- The part fills the space between a giant moth's steel frame and the tree trunk it clings to. Together with a cloth curtain round each wing's root, glued to the rear wall of its wing slot, it hides frame and push rods from the side.
- Datum: the middle of the frame's width and height, at the depth of the trunk's centre line. Distances run forward, toward the visitors.
- Trunk: about 342 mm in diameter there, centred 17 mm to the left, with rough bark.
- Frame: 120 mm wide and 166 mm high, from 128 to 345 mm forward, wider near the hinges. Nuts stand 9 mm proud of its top and bottom, and the ends of their bolts 12 mm. A light foam head, 140 mm wide over its eyes, sits on top.
- Hinges: 280 mm forward, 65 mm to each side. The wings swing from flat to 30 degrees forward.
- Legs: six 8 mm rods leave the frame's sides 203 mm forward, at +35, -8 and -48 mm, leaning 25 degrees up, level, and 25 degrees down. They stand in sockets 14 mm in diameter and 26 mm long, welded to the frame.
- Antennae: two more such sockets stand on the frame's top, 320 mm forward and 20 mm to each side, leaning 25 degrees outward.
- Abdomen: it hangs on a 20 mm tube, welded under the frame 330 mm forward.
- Thorax: a foam cover that closes the front, 345 mm forward.
- It is slid on from the trunk's side, with the hinges already fitted.
- Sun, rain, frost. 20 a year.

It carries little but itself and the head, so it is soft foam, moulded, sealed with elastic paint and glued to the frame. At 20 a year, a mould with one core is enough.

The core forms the frame's room and the wing slots together. All of them open toward the front, so the belly slides over frame and hinges in one move. The slots begin 232 mm forward, behind the hinges. Above and below them, shoulders cover most of the frame's plates and narrow toward the front, clear of the swinging wings. Grooves 192 mm apart over all leave about 4 mm above the nuts and 1 mm above the bolts' ends.

Outside, the body is up to 209 mm wide, just behind the slots, and cut flat at 206 mm high. Its back is hollowed to a diameter of 354 mm, which leaves about 6 mm for the bark at mid height, and 4 mm at the belly's foot, where the trunk is thicker.

The leg holes point six ways and would lock the core in the foam, so they're bored afterwards, 10 mm wide for 8 mm rods.

The model, in CadQuery:

```python
"""Belly. The brief's datum lies at x = 0, y = 0, z = 1625; forward is -y, right is +x, up is +z."""

import math
import cadquery as cq

SIDES = (1, -1)  # right, left
DRIVE_Z = 1625
HINGE_X = 65
RAIL = 50
ANCHOR_T = 8
DECK_Z = ANCHOR_T + RAIL  # height of the trunk's foot
FLANGE_W = 120
CHASSIS_T = 5
CHASSIS_GAP = 156
CHEST_Y = -345  # the chassis' front, and the joint between thorax and belly
CHASSIS_H = CHASSIS_GAP + 2 * CHASSIS_T
SPINE_D = 20
TRUNK = [(DECK_Z, -42, 406), (150, -41, 403), (235, -39, 406), (395, -35, 421), (535, -33, 432), (675, -29, 422), (815, -27, 404), (960, -27, 385), (1105, -26, 372), (1300, -23, 360),
         (1500, -19, 347), (1810, -13, 334), (2020, -7, 323), (2180, -5, 317), (2315, -3, 312), (2425, 1, 312), (2530, -2, 305), (2650, -8, 278)]
BELLY = [(CHEST_Y, 204, 204), (-322, 210, 218), (-298, 212, 222), (-240, 210, 220), (-205, 205, 214), (-175, 197, 207), (-135, 182, 198)]  # y, width, height
BELLY_FOOT, BELLY_TOP, BELLY_SEAT_D = 1522, 1728, 354
SLOT_Y, ROOM_W, ROOM_H, ROOM_Y, NUT_GROOVE = -232, 140, 178, -186, (18, 192)
SHOULDER = [(118, SLOT_Y), (79, -318), (51, CHEST_Y)]  # its edge over and under the wing slots
ABDOMEN_Y = -330
LIMB_LEAN = 25  # of the antennae and of the fore and hind legs
ANTENNA_AT = (20, -320)
LEG_Y, LEG_HEIGHTS, LEG_HOLE_D, LEG_HOLE_L = -203, (35, -8, -48), 10, 70


def sin(degrees):
    return math.sin(math.radians(degrees))


def cos(degrees):
    return math.cos(math.radians(degrees))


def fade(t):
    t = min(max(t, 0), 1)
    return t * t * (3 - 2 * t)


def steps(start, end, count):
    return [start + (end - start) * k / count for k in range(count + 1)]


def between(rows, x):
    """The row at x, on curves that pass through the given rows and never overshoot them."""
    rows = sorted(rows)
    x = min(max(x, rows[0][0]), rows[-1][0])
    k = max(i for i in range(len(rows) - 1) if rows[i][0] <= x)
    rate = lambda i, c: (rows[i + 1][c] - rows[i][c]) / (rows[i + 1][0] - rows[i][0])

    def slope(i, c):
        p, q = rate(max(i - 1, 0), c), rate(min(i, len(rows) - 2), c)
        return 2 * p * q / (p + q) if p * q > 0 else 0

    h = rows[k + 1][0] - rows[k][0]
    t = (x - rows[k][0]) / h
    return [rows[k][c] + fade(t) * (rows[k + 1][c] - rows[k][c]) + h * t * (1 - t) * ((1 - t) * slope(k, c) - t * slope(k + 1, c)) for c in range(1, len(rows[0]))]


def sculpted(rings):
    """A smooth solid through closed rings of points."""
    return cq.Solid.makeLoft([cq.Wire.assembleEdges([cq.Edge.makeSpline(ring, periodic=True, parameters=list(range(len(ring) + 1)))]) for ring in rings])


def oval(bearing, width, height, fullness):
    """A point of an oval: fullness 2 is an ellipse, 4 nearly a rounded box."""
    r = (abs(2 * cos(bearing) / width) ** fullness + abs(2 * sin(bearing) / height) ** fullness) ** (-1 / fullness)
    return r * cos(bearing), r * sin(bearing)


def belly_body():
    rings = [[cq.Vector(x, y, DRIVE_Z + z) for x, z in (oval(b, *between(BELLY, y), 4) for b in steps(0, 360, 32)[:-1])] for y in steps(BELLY[0][0], BELLY[-1][0], 9)]
    return cq.Workplane(obj=sculpted(rings))


def belly_room():
    """The chassis' room, open to the front, with the wing slots on both sides. Shoulders cover the chassis plates and their nuts, and slant back clear of the wings."""
    back = cq.Workplane("XZ", origin=(0, ROOM_Y, DRIVE_Z))
    slot = cq.Workplane("XZ", origin=(0, SLOT_Y, DRIVE_Z))
    level = cq.Workplane("XY", origin=(0, 0, DRIVE_Z))

    room = back.rect(ROOM_W, ROOM_H).extrude(200).edges("|Y").fillet(4)
    room = room.union(back.center(0, -6).rect(ROOM_W + 38, ROOM_H - 50).extrude(200).edges("|Y").fillet(8))
    room = room.union(slot.rect(400, CHASSIS_H + 2).extrude(200))
    for side in SIDES:
        groove = slot.center(side * HINGE_X, 0).rect(*NUT_GROOVE).extrude(200).edges("|Y").fillet(3)
        shoulder = level.polyline([(side * x, y) for x, y in (*SHOULDER, (200, CHEST_Y), (200, SLOT_Y))]).close().extrude(150, both=True)
        room = room.union(groove).union(shoulder)
    room = room.union(level.center(0, ANTENNA_AT[1] - 38).rect(2 * ANTENNA_AT[0] + 48, 100).extrude(150).edges("|Z").fillet(10))
    room = room.union(level.center(0, ABDOMEN_Y - 32).rect(SPINE_D + 16, 100).extrude(-150).edges("|Z").fillet(10))
    return room.union(level.center(0, SLOT_Y / 2).box(FLANGE_W + 0.2, -SLOT_Y, CHASSIS_H + 0.2))


def moulded_belly():
    slab = cq.Workplane("XY", origin=(0, 0, BELLY_FOOT)).box(300, 800, BELLY_TOP - BELLY_FOOT, centered=(True, True, False))
    seat = cq.Workplane("XY", origin=(between(TRUNK, DRIVE_Z)[0], 0, DRIVE_Z)).circle(BELLY_SEAT_D / 2).extrude(150, both=True)
    return belly_body().intersect(slab).cut(seat).cut(belly_room())


LEG_LEANS = (LIMB_LEAN, 0, -LIMB_LEAN)

belly = moulded_belly()
for side in SIDES:
    for z, lean in zip(LEG_HEIGHTS, LEG_LEANS):
        leg = cq.Plane(origin=(side * FLANGE_W / 2, LEG_Y, DRIVE_Z + z), xDir=(0, 1, 0), normal=(side * cos(lean), 0, sin(lean)))
        belly = belly.cut(cq.Workplane(leg).circle(LEG_HOLE_D / 2).extrude(LEG_HOLE_L))

result = belly
```
